- Function: carry and retain the edge of a 300 mm wafer, 0.775 mm thick, at the left front tip of a ceramic robot blade.
- Datum: the corner on the tip's step where its riser meets the tine's inner edge; x outward along that edge, y across the tine, z up.
- Step: flat, 16 mm long in x, 7.5 mm wide at its outer end and wider toward the riser.
- A round-ended key stands on it: 8 × 3 × 0.7 mm, long in x, centred at x = 8.85, y = 3.5.
- Wafer axis: vertical, at x = -137.9, y = 8.1. The back of the rim lies at z = 2.0; touch nothing else of the wafer.
- It may arrive 1 mm off centre.
- 0.05 mm stays free under the piece. Height limit: z = 2.95.
- Forces: 0.34 N down, up to 0.19 N outward.
- 200 pieces a year, for dry cleanroom use with isopropanol wiping.

The key already fixes place and direction, so the underside gets a matching keyway, 0.05 mm larger all round and 0.7 mm deep. With the pad held 0.05 mm off the step, the key's top stays clear too. No gauge is needed to set it.

The plan is 15.5 × 7 mm, which fits the step and lies flush with the tine's inner edge. PPSU is soft enough for a silicon edge, and routing from sheet suits 200 pieces.

The seat falls 4° toward the wafer's axis, so that only the rim touches. Even over the keyway's inner end, about 0.7 mm of material remains. The lip's foot runs at 151 mm radius, 1 mm outside the rim. From there it rises at 70° to 0.9 mm above the wafer's back, which puts the top at z = 2.9, just inside the height limit.

The model, in CadQuery:

```python
"""Left tip pad.

Its origin is the middle of its underside, at x = 7.85, y = 3.5, z = 0.05 from the brief's datum; the axes run the same way.
fork_x and wafer_x count along the blade's centreline from the centre hole at its wrist end.
"""

from math import radians, tan
import cadquery as cq

blade_t = 2.8  # stiff enough to keep the loaded tips' droop under 0.6
fork_x = 244  # where the tines' inner edges would meet
tine_angle = 35.5  # inner edge to centreline
tine_l = 142.5  # along the inner edge, from fork_x
tip_r = 0.5  # corners of the tips and of their pads
site_depth = 1  # of the tip's step, below the blade's top
step_l = 16
bond_line = 0.05  # epoxy under each pad, kept open by glass beads of this size
pad_play = 0.1  # to the riser
key_l = 8  # a key stands on each step: it locates and clocks the pad, and takes knocks off the bond
key_w = 3
key_h = 0.7
key_shift = 1  # outward from the pad's middle, which leaves the wheel room at the riser
wafer_d = 300
wafer_x = 230
wafer_play = 2  # on the diameter, at the foot of the lips: a wafer 1 off centre still lands on the seats
tip_seat_rise = 1  # higher by the blade's droop, midway between empty and loaded, so that the wafer lies level
tip_seat_angle = 4
lip_h = 0.9  # over the back of the wafer, which is 0.775 thick; keeps it to 0.4 g sideways at friction 0.2
lip_angle = 70  # pushes a wafer home from 1.3 off centre, against the drag of the other two seats at friction 0.4
lip_root_r = 0.2  # smaller than the round of the wafer's edge
lip_break = 0.4
tip_pad_l = 15.5
tip_pad_w = 7  # flush with the tine's inner edge
site_z = blade_t - site_depth
pad_z = site_z + bond_line
lip_r = (wafer_d + wafer_play) / 2
riser_l = tine_l - step_l
LEFT = 1


def on_tine(side, along, across=0, z=0):
    """A place on a tine: along its inner edge from fork_x, and across from that edge outward."""
    return cq.Location((fork_x, 0, z), (0, 0, 1), side * tine_angle) * cq.Location((along, side * across, 0))


def tip_pad_place(side):
    return on_tine(side, riser_l + pad_play + tip_pad_l / 2, tip_pad_w / 2, pad_z)


def wafer_centre(pad_place):
    """The wafer's axis in the coordinates of the pad at that place."""
    return (pad_place.inverse * cq.Location((wafer_x, 0, pad_z))).toTuple()[0]


def seat_height(radius, rise, angle):
    """A seat's height over its pad's underside, at that radius from the wafer's axis."""
    return blade_t + rise - pad_z + (radius - wafer_d / 2) * tan(radians(angle))


def pad_height(rise):
    return blade_t + rise + lip_h - pad_z


def build_keyway():
    """In a tip pad's underside, a bond line larger than the key all round."""
    return (
        cq.Workplane("XY")
        .center(key_shift, 0)
        .slot2D(key_l + 2 * bond_line, key_w + 2 * bond_line)
        .extrude(key_h)
    )


def build_pad(length, width, corner_r, place, rise, angle):
    """A pad on z = 0 with its lip toward +x. Seat and lip are cones about the wafer's axis."""
    centre, pad_h = wafer_centre(place), pad_height(rise)
    inner_r, foot_h = lip_r - length, seat_height(lip_r, rise, angle)
    top_r = lip_r + (pad_h - foot_h) / tan(radians(lip_angle))
    blank = (
        cq.Workplane("XY")
        .box(length, width, pad_h, centered=(True, True, False))
        .edges("|Z")
        .fillet(corner_r)
        .faces(">Z")
        .edges()
        .chamfer(lip_break)
    )
    # Seat and lip
    inner_foot = (inner_r, seat_height(inner_r, rise, angle))
    profile = (
        cq.Sketch()
        .polygon([inner_foot, (lip_r, foot_h), (top_r, pad_h), (inner_r, pad_h), inner_foot])
        .vertices(">>X[-2]")
        .fillet(lip_root_r)
        .reset()
    )
    wafer_room = cq.Workplane("YZ", origin=centre).placeSketch(profile).revolve(360, (0, 0, 0), (0, 1, 0))
    return blank.cut(wafer_room)


plain = build_pad(tip_pad_l, tip_pad_w, tip_r, tip_pad_place(LEFT), tip_seat_rise, tip_seat_angle)

# Keyway
result = plain.cut(build_keyway())
```
